A crane-type bridge runs on four 200 mm wheels. Each wheel needs a fixed axle that a fitter can draw out sideways to change the wheel.

- Two side plates hold the axle: 12 mm thick, inner faces 150 mm apart, bored 40 mm.
- The wheel turns on two ball bearings of 40 mm bore, each 18 mm wide, side by side in the middle.
- Loose spacers fill the rest of the gap to within 1 mm and keep the bearings in the middle.
- A washer of 58 mm with an M12 screw is available for the free end.
- Load: 18 kN on the wheel, always downward. The axle does not turn.
- 48 are needed each year.

A headed pin makes removal simple: with the carriage off its rail and clear of the wall, undo one screw and it comes out from the head side. It is turned from C45 and blackened.

The shank is 39.97 mm, a sliding fit in plates and bearings. The head, 52 mm across and 6 mm thick, bears on one plate. Under the head the pin is 173.5 mm long, against 174 mm over the two plates. It therefore ends 0.5 mm inside, and the washer pulls on the plate and not on the pin. The end is tapped M12, 24 mm deep.

The bearings' centres lie 72 mm from the middle of each plate, so the bending moment is 9 kN × 72 mm = 648 N·m. On a 40 mm pin that is 103 MPa, comfortable for C45. A 1 mm chamfer leads it through the stack.

The model, in build123d:

```python
"""Bridge axle."""

from build123d import *

SLIP = 0.03  # what comes off a shaft that slides into an H7 bore
SHORT = 0.5  # a shaft ends this far inside its hub, so that the end screw clamps
CARRIAGE_W = 150
CHEEK_T = 12
AXLE_D = 40
CENTRE = [(0, 0)]


def outline(*corners):
    """A polygon; a third number at a corner is its radius."""
    points = [c[:2] for c in corners]
    if sum(a[0] * b[1] - a[1] * b[0] for a, b in zip(points, points[1:] + points[:1])) < 0:
        points.reverse()
    with BuildSketch(mode=Mode.PRIVATE) as sketch:
        Polygon(*points, align=None)
        for x, y, r in [c for c in corners if len(c) == 3]:
            fillet(sketch.vertices().sort_by_distance((x, y, 0))[0], r)
    return sketch.sketch


def drill(plane, d, points, depth, sink=0):
    """Holes into the face that the plane lies on; sink is the diameter of a 90 degree countersink."""
    with Locations(*[plane * Pos(x, y) for x, y in points]):
        Cylinder(d / 2, depth, align=(Align.CENTER, Align.CENTER, Align.MAX), mode=Mode.SUBTRACT)
        if sink:
            Cone(d / 2, sink / 2, (sink - d) / 2, align=(Align.CENTER, Align.CENTER, Align.MAX), mode=Mode.SUBTRACT)


def spin(*profile, mode=Mode.ADD):
    """Revolves (radius, z) points about Z."""
    revolve(Plane.XZ * outline(*profile), Axis.Z, mode=mode)


gap = CARRIAGE_W

r, length = (AXLE_D - SLIP) / 2, gap + 2 * CHEEK_T - SHORT
with BuildPart() as pin:
    spin((0, -6), (25, -6), (26, -5), (26, 0), (r, 0), (r, length - 1), (r - 1, length), (0, length))
    drill(Plane.XY.offset(length), 12, CENTRE, 24)

result = pin.part
```
